- Job: give a sheet-metal leg something to screw to on top of a robot's elbow casting.
- Datum: the centre of a milled pad on the casting, about 150 mm long and 48 mm wide, with two M12 threads 55 mm either side of the centre, 18 mm deep.
- The leg straddles the pad. Its inner faces are 210 mm apart, and one M10 screw comes in level through each, 10 mm above the pad. Leg sheet: 5 mm thick, 42 mm wide.
- Load from the leg: 15 kg, with jolts of 294 N along the pad acting 94 mm above it.
- The leg is taken off and refitted when the robot changes site.
- Each robot has two: 800 a year.

The part only has to bridge from two upright screws to two level ones, so a plain piece of flat bar is enough: 40 × 20 mm, sawn to 210 mm. The length fills the gap between the leg's faces, so tightening does not bend the sheet.

A thickness of 20 mm puts the end threads at the right height and leaves 5 mm of metal above and below an M10. The threads are 20 mm deep, twice the diameter, because aluminium threads must stand repeated refitting. They end well short of the 13.5 mm holes for the M12 screws.

The load is small: 294 N × 94 mm over screws 110 mm apart adds about 250 N to one of them. That allows 6061-T6, which drills quickly and needs no paint. The ends overhang the pad by 30 mm, so the leg's feet hang clear of the casting. Tumbling breaks the edges.

The model, in CadQuery:

```python
"""Cross bar. The origin is the middle of the bar, 10 mm above the centre of the pad; y runs along the pad, z up."""

import cadquery as cq

PITCH = 1.5  # M10, ISO 261
CLEAR = 13.5  # M12, ISO 273
POINT = 0.3  # length of a drill's point, in diameters

BRACKET_HALF = 105
CROSS_BAR, CROSS_BAR_SCREWS = (40, 20), (-55, 55)

# M10 tapped holes in the ends
TAP = 10
TAP_DEPTH = 2 * TAP
TAP_DRILL = TAP - PITCH
DRILL_DEPTH = TAP_DEPTH + 2.5 * PITCH

tapped = (
    cq.Workplane("XY")
    .polyline([
        (0, BRACKET_HALF),
        (TAP / 2, BRACKET_HALF),
        (TAP / 2, BRACKET_HALF - TAP_DEPTH),
        (TAP_DRILL / 2, BRACKET_HALF - TAP_DEPTH),
        (TAP_DRILL / 2, BRACKET_HALF - DRILL_DEPTH),
        (0, BRACKET_HALF - DRILL_DEPTH - POINT * TAP_DRILL),
    ])
    .close()
    .revolve(360, (0, 0, 0), (0, 1, 0))
)

bar = (
    cq.Workplane("XY")
    .box(CROSS_BAR[0], 2 * BRACKET_HALF, CROSS_BAR[1])
    .faces(">Z")
    .workplane(origin=(0, 0, 0))
    .pushPoints([(0, y) for y in CROSS_BAR_SCREWS])
    .hole(CLEAR)
    .cut(tapped)
    .cut(tapped.mirror("XZ"))
)

result = bar
```
